A lifting arm's column, a steel tube 325 mm across, stands welded on a round floor plate 570 mm across and 20 mm thick. Stiffen the joint between them.

- Six M20 anchors sit on a 470 mm circle, 60° apart. One stiffener stands midway between each pair.
- Worst case, an anchor pulls with 6.7 kN at 235 mm from the column's axis, and each stiffener takes one anchor's share.
- A weld runs round the foot of the tube, and must not be interrupted.
- The stiffener must end within the plate, so no more than 122 mm out from the tube.
- Indoor workshop, painted together with the column.
- 720 a year.

The anchors pull 72.5 mm outside the tube, so each stiffener has to carry 6.7 kN × 72.5 mm = 0.49 kN m into the wall. A flat plate on edge does that, laser-cut from 12 mm S235 and welded.

It is 165 mm high and reaches 100 mm out, past the anchor circle and 22 mm short of the plate's rim. Along the tube 155 mm of edge remains for the weld, which gives 486,000 / (12 × 155² / 6) = 10.1 MPa.

The inner corner is cut off by 10 mm, so that the weld round the tube's foot passes underneath. Both tips end in 10 mm flats instead of points, which would burn away in welding. The free edge is slightly hollow, with a radius of 420 mm.

The model, in build123d:

```python
"""Gusset, lying flat: from the corner between tube and floor plate, x runs outward, y up the tube, and z through the thickness."""

from build123d import *

UP = (0, 0, 1)
GUSSET_W, GUSSET_H, GUSSET_T, GUSSET_TIP, GUSSET_R = 100, 165, 12, 10, 420

with BuildPart() as part:
    with BuildSketch():
        with BuildLine():
            Polyline((GUSSET_TIP, GUSSET_H), (0, GUSSET_H), (0, GUSSET_TIP), (GUSSET_TIP, 0), (GUSSET_W, 0), (GUSSET_W, GUSSET_TIP))
            RadiusArc((GUSSET_W, GUSSET_TIP), (GUSSET_TIP, GUSSET_H), GUSSET_R)
        make_face()
    extrude(amount=GUSSET_T, dir=UP)

result = part.part
```
